Each side of a benchtop pipetting cabinet has a window that needs a clear pane, stuck to the inside of the steel with foam tape 10 mm wide and 0.6 mm thick. Measured back from the door's front face and up from the bench, the opening runs from 88 to 490 mm and from 167 to 672 mm, but steel fills its lower rear corner, behind 373 and below 520 mm; the room inside runs from 20 to 520 mm and from 153 to 698 mm, and is 7 mm deep. The pane is wiped with 70% ethanol at 15 to 35 °C, bears only its own weight, and is needed 600 times a year for both sides of 300 cabinets.

Ethanol decides the material: it crazes acrylic, so the pane is polycarbonate, 2.4 mm thick. It is routed from sheet, which needs no mould.

The opening is L-shaped, but the pane is a plain rectangle of 426 × 528 mm. Its lower rear corner simply lies behind the steel. The tape then runs in four straight lines, and the same pane fits the left and the right side.

It overlaps the opening by 11 mm at the bottom and 12 mm elsewhere, so the 10 mm tape stays hidden behind the steel. Its corners are rounded to 10 mm.

Between 15 and 35 °C polycarbonate outgrows steel by about 528 × 0.000058 × 20 = 0.6 mm over the height, or 0.3 mm at each end. The foam takes that up in shear; screws in close holes would strain the pane. The weight of 6.4 N hangs on about 18,700 mm² of tape, a negligible stress.

The part in build123d (millimetres):

```python
"""Side pane."""

from typing import NamedTuple
from build123d import *

class Block(NamedTuple):
    """The room that a piece or feature takes. A piece's origin is the middle of its block's underside."""
    left: float
    right: float
    front: float
    back: float
    bottom: float
    top: float

    def but(self, **faces):
        return self._replace(**faces)

    def mirrored(self):
        return self.but(left=-self.right, right=-self.left)

    @property
    def size(self):
        return Vector(self.right - self.left, self.back - self.front, self.top - self.bottom)

    @property
    def middle(self):
        return Vector(self.left, self.front, self.bottom) + self.size / 2

    @property
    def at(self):
        return Pos(self.middle.X, self.middle.Y, self.bottom)


SKIN = 1.52
PANE = 2.4
TAPE = 0.6
GLAZING = PANE + TAPE
HALF = 350
SIDE_PANE = Block(HALF - SKIN - GLAZING, HALF - SKIN - TAPE, 76, 502, 156, 684)


def solid(block, radius=0, axis=Axis.Z, mode=Mode.ADD):
    """A block, with its edges along the axis rounded."""
    with BuildPart() as tool:
        with Locations(block.middle):
            Box(*block.size)
        if radius:
            fillet(tool.edges().filter_by(axis), radius)
    add(tool.part, mode=mode)


def own(piece, block):
    """The piece about its own origin."""
    with BuildPart() as moved:
        add(block.at.inverse() * piece.part)
    return moved.part


with BuildPart() as pane:
    solid(SIDE_PANE, 10, Axis.X)

result = own(pane, SIDE_PANE)
```
